- Seals a metal connector box to the flat top of a motor housing, to IP65, at up to 90 °C.
- The box's rim is 46 x 60 mm outside and steps in by 8 mm each way at its corners, round the four screws. The rim is 3 mm wide.
- Feet at the screws hold the rim 1.5 mm above the housing.
- The housing's seat may be 0.1 mm out of flat.
- Inside the rim, a 24 x 9 mm opening in the housing reaches to the rim's inner edge and must stay free.
- It has to stay on the box while the box is lowered over four leads.
- 20,000 a year.

The feet settle the gap, so the thickness is the real choice. A 2 mm sheet in a 1.5 mm gap is squeezed by 0.5 mm, or 25%. That leaves enough for a seat 0.1 mm out of flat and for a thin sheet.

NBR stands the heat and the oil round a machine. The shape is flat, so it is cut from sheet with a steel-rule die. The sheet has an adhesive back, which keeps the gasket on the box during fitting.

The band covers the rim's full 3 mm: 46 x 60 mm outside and 40 x 54 mm inside. It steps round the screws, which therefore stay outside the seal and need no sealing of their own. The gasket is cut to the rim's inner edge. Squeezed from 2 to 1.5 mm, the 3 mm band spreads to about 4 mm, so it bulges 0.5 to 0.8 mm over three sides of the opening. That leaves at least 22 x 8 mm, and the leads still pass: their flat sleeve takes 19 x 4 mm. But the opening must stay free, and as drawn it does not. The gasket's inner edge must go back by 1 mm all round, to 42 x 56 mm. The band is then 2 mm wide, has the same 25% squeeze and spreads to about 2.7 mm, so it bulges 0.3 to 0.5 mm and stops short of the opening. Rounded corners suit the bent steel rule.

The model, in CadQuery:

```python
"""Box gasket."""

import cadquery as cq

CAST_R = 1
WALL = 3
BOX_W = 46
BOX_L = 60
BOX_R = 4
BOX_CORNER_R = 2
BOX_GASKET_T = 2


def cross(width, length, arm_w, arm_l, tip_r, root_r):
    """A rectangle with its four corners relieved."""
    return (
        cq.Workplane("XY")
        .rect(width, arm_l)
        .extrude(BOX_GASKET_T)
        .union(cq.Workplane("XY").rect(arm_w, length).extrude(BOX_GASKET_T))
        .edges("|Z and (>X or <X or >Y or <Y)")
        .fillet(tip_r)
        .edges("|Z")
        .edges(
            cq.selectors.BoxSelector(
                (-arm_w / 2 - 1, -arm_l / 2 - 1, -1),
                (arm_w / 2 + 1, arm_l / 2 + 1, BOX_GASKET_T + 1),
            )
        )
        .fillet(root_r)
    )


def box_wall(inset, tip_r, root_r):
    """The sizes of the box's wall, which steps round the four screws."""
    return BOX_W - 2 * inset, BOX_L - 2 * inset, BOX_W - 4 * BOX_R - 2 * inset, BOX_L - 4 * BOX_R - 2 * inset, tip_r, root_r


BOX_OPENING = box_wall(WALL, 1.5 * CAST_R, BOX_R + CAST_R)

gasket = cross(*box_wall(0, BOX_CORNER_R, BOX_R)).cut(cross(*BOX_OPENING))

result = gasket
```
